This upright wall holds the gearmotor that loads a rover's rear wheels. From the middle of its foot, on an 8 mm floor plate, the motor's axis is 45 mm up, with a 22 mm pilot and M6 threads at 19.6 mm up on the centreline and at 57.7 mm up, 22 mm to each side. Its pinion drives a gear whose shaft, held by another wall on the same floor, is 105 mm up; the 60 mm between the two axes must be kept. A folded cover lies 156 mm up and is 124 mm wide inside. Encoder leads pass in a 9 mm bush 37 mm right and 145 up, and a cable post stands 44 right and 108 up. At worst the teeth push sideways with 1,670 N. One is needed a year.

The gear centres decide how this wall is made. I laser-cut it from 8 mm 6061-T6, then mill the foot edge and the motor's pilot bore in one setting, so that the 45 mm between them does not depend on the laser. The thickness also gives room for M4 threads in the edges: four in the foot and two at the top for the cover.

Two 4 mm dowels, 72 mm apart, locate the foot. Floor and wall are drilled separately, so two round holes might not match. One is therefore round and the other a slot along the edge, 4.06 mm wide and 7 mm deep, which keeps the wall square but leaves the pitch free.

The round dowel then takes all the side force: 1,670 / 12.6 = 133 MPa in shear, which even an unhardened steel pin bears. The top corners are chamfered by 2.5 mm to clear the cover's bends.

CAD program (FreeCAD, mm):

```python
"""Motor bulkhead. The origin is on the gear shaft's axis, 105 mm above the foot, in the face that the motor bears on; y is up, and x is to the right as seen from the gear."""

import math
import FreeCAD as App
import Part
from FreeCAD import Vector

BOGIE_Z = 435
SLAB = 8  # rear frame
PITCH = {2.5: 0.45, 3: 0.5, 4: 0.7, 5: 0.8, 6: 1, 8: 1.25}  # ISO 261 coarse
CLEAR = {2.5: 2.9, 3: 3.4, 4: 4.5, 5: 5.3, 6: 6.6, 8: 9}  # ISO 273
SINK = 2.24  # ISO 10642 head, in thread diameters
DOWEL_D = 4
DOWEL_SLOT_W, DOWEL_SLOT_DEPTH, DOWEL_SLOT_R = DOWEL_D + 0.06, 7, 10  # for a bulkhead's second dowel, shaped as a Woodruff keyseat
WORM_PCD = 50.8
WORM_BOLT_ANGLES = (60, 180, 300)
WORM_PILOT = 22
FLOOR_Z = 330
REAR_W = 124
ROOF_Z = 486
COVER_T = 2
ROOF_SCREW_Y = 50
LEAD_HOLE = (37, 40)
LEAD_HOLE_D = 9
TIE_POST = (44, 3)
MODULE = 1.5
PINION_TEETH = 20
GEAR_TEETH = 60
PINION_Z = BOGIE_Z - MODULE * (PINION_TEETH + GEAR_TEETH) / 2
UP = Vector(0, 0, 1)
DOWN = Vector(0, 0, -1)
LEFT = Vector(0, -1, 0)
RIGHT = Vector(0, 1, 0)


def polar(radius, angle):
    return radius * math.cos(math.radians(angle)), radius * math.sin(math.radians(angle))


def bolt_circle(diameter, angles):
    return [polar(diameter / 2, a) for a in angles]


def at_height(points, z):
    return [(*p, z) for p in points]


def both_sides(half):
    """An outline from its right half."""
    return half + [(-x, y) for x, y in reversed(half)]


def drilled(spots, along, d, depth):
    return [Part.makeCylinder(d / 2, depth, Vector(*spot), along) for spot in spots]


def sunk(spots, along, size, depth):
    d, sink = CLEAR[size], round(SINK * size, 2)
    heads = [Part.makeCone(sink / 2, d / 2, (sink - d) / 2, Vector(*spot), along) for spot in spots]
    return drilled(spots, along, d, depth) + heads


def tapped_blind(spots, along, size, depth):
    d = round(size - PITCH[size] + 0.01, 1)
    return drilled(spots, along, d, depth + 3 * PITCH[size]) + drilled(spots, along, size, depth)


WALL_SCREW_YS, WALL_DOWEL_YS = (-50, -18, 18, 50), (-36, 36)  # a bulkhead takes its first dowel in a hole and its second in a slot
DOWEL_SLOT_AT = (WALL_DOWEL_YS[1], FLOOR_Z - BOGIE_Z + DOWEL_SLOT_DEPTH - DOWEL_SLOT_R)  # the centre of its arc
BOGIE_MOTOR_BOLTS = [(y, PINION_Z - BOGIE_Z + z) for z, y in bolt_circle(WORM_PCD, WORM_BOLT_ANGLES)]
WALL_FOOT_HOLES = [*tapped_blind([(y, FLOOR_Z - BOGIE_Z, SLAB / 2) for y in WALL_SCREW_YS], RIGHT, 4, 10),
                   *drilled([(WALL_DOWEL_YS[0], FLOOR_Z - BOGIE_Z, SLAB / 2)], RIGHT, DOWEL_D, SLAB)]
WALL_TOP_HOLES = tapped_blind([(side * ROOF_SCREW_Y, ROOF_Z - BOGIE_Z, SLAB / 2) for side in (-1, 1)], LEFT, 4, 10)


def bulkhead_plate(lower):
    """A plate that fills the cover's width, from the right half of its lower edge."""
    top, corner = ROOF_Z - BOGIE_Z, COVER_T + 0.5
    outline = both_sides([*lower, (REAR_W / 2, top - corner), (REAR_W / 2 - corner, top)])
    points = [Vector(x, y, 0) for x, y in outline]
    plate = Part.Face(Part.makePolygon(points + points[:1])).extrude(Vector(0, 0, SLAB))
    return plate.cut(drilled([(*LEAD_HOLE, 0)], UP, LEAD_HOLE_D, SLAB))


def dowel_slot(wall):
    """Cuts the slot in the foot edge of a bulkhead: its dowel keeps the plate square to the shaft, and is free along the edge."""
    return wall.cut(Part.makeCylinder(DOWEL_SLOT_R, DOWEL_SLOT_W, Vector(*DOWEL_SLOT_AT, (SLAB - DOWEL_SLOT_W) / 2)))


wall = bulkhead_plate([(REAR_W / 2, FLOOR_Z - BOGIE_Z)])
pilot = (0, PINION_Z - BOGIE_Z, 0)
wall = wall.cut(drilled([pilot], UP, WORM_PILOT, SLAB))
wall = wall.cut(Part.makeCone(WORM_PILOT / 2 + 0.3, WORM_PILOT / 2, 0.3, Vector(*pilot)))
wall = wall.cut(drilled(at_height(BOGIE_MOTOR_BOLTS, 0), UP, CLEAR[6], SLAB))
wall = dowel_slot(wall)
for hole in [*WALL_FOOT_HOLES, *WALL_TOP_HOLES, *sunk([(*TIE_POST, SLAB)], DOWN, 4, SLAB)]:
    wall = wall.cut(hole)

result = wall.removeSplitter()
Part.show(result)
```
